Pallets pushed up to a robot base must be noticed by a photoelectric sensor, and must not hit it. This piece holds the sensor and serves as the pallet's stop. Four go on each base, 1,000 a year.

Datum is the sensor's axis. The base's wall has a Ø36 hole there and four M5 threads at 84 × 64 mm round it. The sensor has an M18 × 1 body 50 mm long, with a locknut 28 mm across its corners. Its lens must stay at least 1 mm behind the face that the pallet touches. Pallets arrive by hand truck and slide along that face, so nothing may catch them. The whole holder may stand out 10 mm at most, because the pallets' places are worked out to the millimetre.

A flat steel plate can be both stop and holder. It is 110 × 84 × 6 mm, laser-cut from S235, with 4 mm corner radii, then chamfered, tapped and powder coated.

The sensor screws into an M18 × 1 thread in the middle. It is set 2.5 mm below the outer face, which leaves 3.5 mm of thread engaged, and the locknut behind secures it inside the wall's Ø36 hole. The lens ends 2 mm below the face, so a pallet meets steel first.

Four countersunk holes at 84 × 64 mm take the M5 screws. Their heads need about 3 mm of depth, so they lie flush in 6 mm and no head catches a sliding pallet. The plate's own edge would if it were square, as it would stand 6 mm out from the wall in the way of a pallet that slides in along it. So the two upright edges, the 84 mm ones, have a 5.5 mm chamfer at 45° on the outer face, which leaves a step of 0.5 mm at the wall. The length of 110 mm makes room for that, with 1.9 mm of flat between chamfer and countersinks; on a plate of 104 mm the chamfer would cut 1.1 mm into them. Six millimetres also keeps the plate inside the 10 mm allowed.

The model, in FreeCAD:

```python
"""Sensor plate."""

import FreeCAD as App
import Part
from FreeCAD import Vector

SENSOR_PLATE = (110, 84, 6)
SENSOR_CHAMFER = 5.5  # on the upright edges, so that a sliding pallet rides over them
SENSOR_SCREWS = (84, 64)
CLEAR = {3: 3.4, 4: 4.5, 5: 5.5, 6: 6.6, 8: 9, 10: 11, 12: 13.5}
SUNK_HEAD = 2.24  # ISO 10642, times the thread
DOWN = Vector(0, 0, -1)


def grid_of(pitches, x=0, y=0, z=0, counts=(2, 2)):
    (dx, dy), (nx, ny) = pitches, counts
    return [Vector(x + (i - (nx - 1) / 2) * dx, y + (k - (ny - 1) / 2) * dy, z) for i in range(nx) for k in range(ny)]


def drill(shape, places, d, depth):
    return shape.cut([Part.makeCylinder(d / 2, depth, at, DOWN) for at in places])


def countersink(shape, places, m, depth):
    mouths = [at + Vector(0, 0, 0.5) for at in places]
    shape = drill(shape, mouths, CLEAR[m], depth + 0.5)
    return shape.cut([
        Part.makeCone(SUNK_HEAD * m / 2 + 0.5, m / 2, (SUNK_HEAD - 1) * m / 2 + 0.5, at, DOWN)
        for at in mouths
    ])


PANEL_UNITS = {
    "Pallet sensor": (18, 50, 0, [(14, 0), (14, 0.5)]),
}

width, height, t = SENSOR_PLATE
plate = Part.makeBox(width, height, t, Vector(-width / 2, -height / 2, 0))
plate = plate.makeFillet(4, [e for e in plate.Edges if e.BoundBox.ZLength > t / 2])

# cut as planes, as an edge's chamfer would run on round the corners
for side in (1, -1):
    y = -height / 2 - 1
    corners = [
        Vector(side * (width / 2 - SENSOR_CHAMFER - 1), y, t + 1),
        Vector(side * (width / 2 + 1), y, t - SENSOR_CHAMFER - 1),
        Vector(side * (width / 2 + 1), y, t + 1),
    ]
    wedge = Part.Face(Part.makePolygon(corners + corners[:1])).extrude(Vector(0, height + 2, 0))
    plate = plate.cut(wedge)

plate = countersink(plate, grid_of(SENSOR_SCREWS, z=t), 5, t)
plate = drill(plate, [Vector(0, 0, t)], PANEL_UNITS["Pallet sensor"][0], t)

result = plate.removeSplitter()
Part.show(result)
```
